A load bank in a steel container takes its auxiliary supply through an outside wall. This part houses the two connectors and keeps the weather out of the room behind. Datum: middle of the wall bay, on the wall's outer face; x right, y up, z outward.

- The bay is 530 wide between square tubes and runs from a sill at y = -180 to y = 180, where a corrugated wall stands on this part. That wall lies between z = -5 and -44, and its foot must be closed.
- CEE inlet, centre (-110, 35): body 78 across, flange screws M5 on a 90 x 90 square. It stands 107 proud of its seat and must not pass the wall's outer face.
- Trip-line socket for a standard 22 mm panel hole, centre (110, 105), with a nut behind.
- A wiring tray on the floor inside begins at z = -115.
- Outdoors, in rain; welded into a painted shell.
- 40 a year.

The inlet's length sets the depth. With its seat at z = -110, the 107 mm nose ends 3 mm inside the wall's face. The back sheet then reaches -112.5, still clear of the wiring tray at -115.

The part is an open box of 530 x 360 mm, laser cut from 2.5 mm mild steel and folded forward to z = -3. Its top flange runs under the whole depth of the corrugated wall and closes that wall's foot. At the corners the flanges lap, and each seam is welded tight, because rain blows straight in.

The sheet is 2.5 mm so that the inlet's four M5 screws find about three turns of thread in it, with no loose nuts inside. An 80 mm hole clears the inlet's body, and a 22.4 mm hole takes the socket. The threads are masked when the shell is painted.

CAD program (CadQuery, mm):

```python
"""Inlet niche."""

import math
import cadquery as cq

PLATE = 3
ROOT_GAP = 0.2  # of a welded corner seam
SILL_TOP = 165
TUBE = 50
DOOR_MULLION_X, BULK_MULLION_X = 545, 1125
MID_BAY_W = BULK_MULLION_X - DOOR_MULLION_X - TUBE
NICHE_D, NICHE_TOP, INLET_X, INLET_Z, INLET_HOLE, INLET_SCREWS = 110, 525, -110, 380, 80, [(x, y) for x in (-45, 45) for y in (-45, 45)]
TRIP_X, TRIP_Z = 110, 450  # socket for the trip line to the generator's breaker
BUTTON_HOLE = 22.4
PANEL_T = 2.5


def fold(t, height, length):
    """A flange t thick, bent up about the X axis and centred on it; the inside radius is t."""
    r, c = 2 * t, math.sqrt(0.5)
    return (
        cq.Workplane("YZ")
        .moveTo(-t, -r)
        .lineTo(0, -r)
        .threePointArc((r * c, -r * c), (r, 0))
        .lineTo(r, height)
        .lineTo(t, height)
        .lineTo(t, 0)
        .threePointArc((t * c, -t * c), (0, -t))
        .lineTo(-t, -t)
        .close()
        .extrude(length / 2, both=True)
    )


def mitre(t):
    """How far the bend of a closed corner reaches on past the flat, at each of its angles."""
    return [(angle, (t - ROOT_GAP) * math.sin(math.radians(angle))) for angle in (0, 20, 45, 70, 90)]


def tub(w, h, base, rim, t):
    """A pan of the weather skin. Its bends are mitred and its flanges lap, so that each corner shuts on a seam, which is welded tight from end to end and dressed."""
    r = 2 * t
    pan = cq.Workplane("XY", origin=(0, 0, base)).rect(w - 2 * r, h - 2 * r).extrude(t)
    for turn, half, out, lap in ((0, w / 2 - r, h / 2 - r, r), (90, h / 2 - r, w / 2 - r, t - ROOT_GAP)):
        flange = fold(t, rim - base - r, 2 * (half + lap))
        for s in (-1, 1):
            flange = flange.cut(cq.Workplane("XY").box(2 * r, 2 * r, r).translate((s * (half + r), -r, -r / 2)))
            sections = [
                cq.Workplane("XY")
                .transformed(rotate=(angle - 90, 0, 0))
                .moveTo(s * (half + reach + r), r)
                .rect(2 * r, 3 * t)
                .val()
                for angle, reach in mitre(t)
            ]
            flange = flange.cut(cq.Workplane(obj=cq.Solid.makeLoft(sections, True)))
        flange = flange.translate((0, out, base + r))
        for side in (0, 180):
            pan = pan.union(flange.rotate((0, 0, 0), (0, 0, 1), turn + side))
    return pan


middle_z = (NICHE_TOP + SILL_TOP) / 2
back = -NICHE_D - PANEL_T

inlet = (
    cq.Workplane("XY", origin=(INLET_X, INLET_Z - middle_z, back))
    .circle(INLET_HOLE / 2)
    .pushPoints(INLET_SCREWS)
    .circle(5 / 2)
    .extrude(PANEL_T)
)
trip = cq.Workplane("XY", origin=(TRIP_X, TRIP_Z - middle_z, back)).circle(BUTTON_HOLE / 2).extrude(PANEL_T)

result = tub(MID_BAY_W, NICHE_TOP - SILL_TOP, back, -PLATE, PANEL_T).cut(inlet).cut(trip)
```
